On three fingers of a powered hand exoskeleton, a hub pin pushes the outer finger joints closed. This part ties that pin to the beam over the first phalanx, so that the hub swings in an arc.

- Lower pivot, the datum: a 2.96 mm pin across the beam's fork, whose slot is 4.2 mm wide.
- Upper pivot: 12.9 mm away and parallel, also a 2.96 mm pin, inside the upper link's 4.2 mm fork.
- Both pins are greased, and the part turns freely on them.
- Load along the line of the pivots: 60 N push or pull, allowed for a fingertip that resists the drive at its limit.
- Dry indoor use.
- Quantity: three in each product, 450 a year.

Two parallel pins and two equal slots need only a flat link. It is laser cut from 4 mm 6061 plate, which leaves 0.1 mm a side in each 4.2 mm fork, and both holes are reamed to 3 mm for 0.04 mm of play. At 450 a year, flat blanks save a milling set-up for a part that has no need of one.

The eyes are 2.7 mm in radius, so 1.2 mm of metal surrounds each hole. The neck between them is 3.4 mm wide and joins the eyes with 2.1 mm blends. At 60 N the section through an eye carries 60 / (2.4 × 4) = 6 MPa and the neck 4 MPa. Strength therefore doesn't set the size; a sound wall round a reamed hole does.

Both ends are alike, so the link can't be fitted the wrong way round.

The model, in CadQuery:

```python
"""Rocker."""

import math
import cadquery as cq

PIN = 3.0  # reamed H7
EYE = 2.7  # radius of a link's eye
TONGUE = 4.0

# Pivots, as (forward, up) from the front end of the actuator's tube
hub = (31.8, 1.7)  # the upper link's front
foot = (40.4, -7.9)  # the rocker on the beam

end = (math.dist(foot, hub), 0)
half_width = 1.7
notch = math.sqrt(EYE**2 - half_width**2)  # where the bar meets an eye

result = (
    cq.Workplane("XY")
    .moveTo(notch, half_width)
    .threePointArc((-EYE, 0), (notch, -half_width))
    .lineTo(end[0] - notch, -half_width)
    .threePointArc((end[0] + EYE, 0), (end[0] - notch, half_width))
    .close()
    .extrude(TONGUE / 2, both=True)
    .edges("|Z")
    .fillet(2.1)
    .faces(">Z")
    .workplane(origin=(0, 0, 0))
    .pushPoints([(0, 0), end])
    .hole(PIN)
)
```
